A balance's pan support hangs from a small hook, and this part carries it while leaving the space between them free.

Datum: the wire's centre where it lies in the hook. The hook is 1 mm thick, its throat 2.9 mm wide. The pan support takes the part in two opposite slots, which hold the wire level at 185 mm below the datum. The slots are open below, 2.9 mm wide at the mouth and 2.6 mm at the wire. They run inward from 39 mm to 20.8 mm from the axis, and at their inner ends there is 9 mm of depth for a downturned tip. Once the wire is in, a cover's finger shuts each slot under it, 27 mm to 30.5 mm from the axis. The pan's rim, 47.5 mm in radius, lies 17.5 mm above the slots.

For density work a platform 74 mm across, with a beaker, stands between the two sides about 145 mm below the datum. It needs 10 mm of air all round. Sample, pan and support pull with 5.2 N. The support should centre itself under the hook. 20,000 a year, in a dry laboratory.

One wire bent in one plane does it: half-hard stainless 304, 2.5 mm thick, which enters both the throat and the slots.

The top is a peak with a 4 mm radius and sides that fall at 48°, so the hook slides to the middle. The legs start 48 mm out and spread to 53.5 mm at the bottom. That leaves about 4 mm beside the pan's rim and 101 mm between the legs at the platform, or 13 mm of air on each side.

At the bottom the wire turns inward to 24 mm from the axis, and the last 8 mm point down, so the ends cannot pull out of the slots.

The crown is loaded most. Even if the support gave no help, 2.6 N at 53.5 mm makes 139 N·mm, or 91 MPa in this wire. That is well under yield.

The part in FreeCAD (millimetres):

```python
"""Bow. The origin is the peak's sharp corner, 2 mm above the wire's centre in the hook."""

import math

import FreeCAD as App
import Part
from FreeCAD import Vector

BOW_D, BOW = 2.5, [(48, -53.5), (53.5, -187), (24, -187), (24, -195)]
BOW_R = [4, 8, 8, 4]
BOW_LINE = [Vector(-x, 0, z) for x, z in reversed(BOW)] + [Vector(0, 0, 0)] + [Vector(x, 0, z) for x, z in BOW]
BOW_RADII = BOW_R[:0:-1] + BOW_R

edges = []
last = BOW_LINE[0]
for before, p, after, r in zip(BOW_LINE, BOW_LINE[1:], BOW_LINE[2:], BOW_RADII):
    u = (before - p).normalize()
    v = (after - p).normalize()
    half = u.getAngle(v) / 2
    setback = r / math.tan(half)
    start, end = p + u * setback, p + v * setback
    middle = p + (u + v).normalize() * (r / math.sin(half) - r)
    edges.append(Part.LineSegment(last, start).toShape())
    edges.append(Part.Arc(start, middle, end).toShape())
    last = end
edges.append(Part.LineSegment(last, BOW_LINE[-1]).toShape())
path = Part.Wire(edges)

profile = Part.Wire(Part.makeCircle(BOW_D / 2, BOW_LINE[0], Vector(0, 0, 1)))
bow = path.makePipeShell([profile], True, False)

result = bow
Part.show(result)
```
